The ends of a robot's lifting bar need something to join them to their brackets. The bar is an aluminium tube of 19 mm bore, and each bracket is a 3 mm sheet with a 6.6 mm hole on the tube's axis, reached from its far side by an M6 x 16 screw. At one end the tube will be bonded on; at the other it must slide a millimetre or two as the brackets flex. A snatched lift of 560 N on the bar gives 280 N across each end. Damp air, -20 to 50 °C. The yearly need is 120.

Both ends can use one piece: a short round plug that the bracket's screw pulls against the sheet. Its diameter is 18.7 mm, so 0.3 mm is left in the tube, enough for a film of adhesive at one end and free sliding at the other.

It is 20 mm long, so the tube keeps its hold when it slides. An M6 thread runs right through; the screw engages about 13 mm of it, over twice its diameter, which suits aluminium.

The load acts about 10 mm from the bracket, or 2.8 N m, and the sagging tube adds bending. A screw pull of 5 kN at the plug's 9.35 mm radius resists 47 N m; a lifting test must confirm the joint.

I turn it from 6061-T6 bar, drill and tap it in the same chucking, and part it off. A 1 mm chamfer at the free end leads the tube on.

CAD program (OpenSCAD, mm):

```openscad
// Handle plug.

$fn = 96;

LEAD = 0.5;  // half the lead-in chamfer
HANDLE_D = 22;
HANDLE_WALL = 1.5;
HANDLE_PLUG_L = 20;
HANDLE_PLAY = 0.3;

HANDLE_BORE = HANDLE_D - 2 * HANDLE_WALL;
HANDLE_PLUG_D = HANDLE_BORE - HANDLE_PLAY;
HANDLE_PLUG_OUTSIDE = [
    [HANDLE_PLUG_D / 2 - 2 * LEAD, HANDLE_PLUG_L],
    [HANDLE_PLUG_D / 2, HANDLE_PLUG_L - 2 * LEAD],
    [HANDLE_PLUG_D / 2, 0]
];

eps = 0.01;

difference() {
    rotate_extrude()
        polygon(concat([[0, HANDLE_PLUG_L]], HANDLE_PLUG_OUTSIDE, [[0, 0]]));
    translate([0, 0, -eps])
        cylinder(d = 6, h = HANDLE_PLUG_L + 2 * eps);
}
```
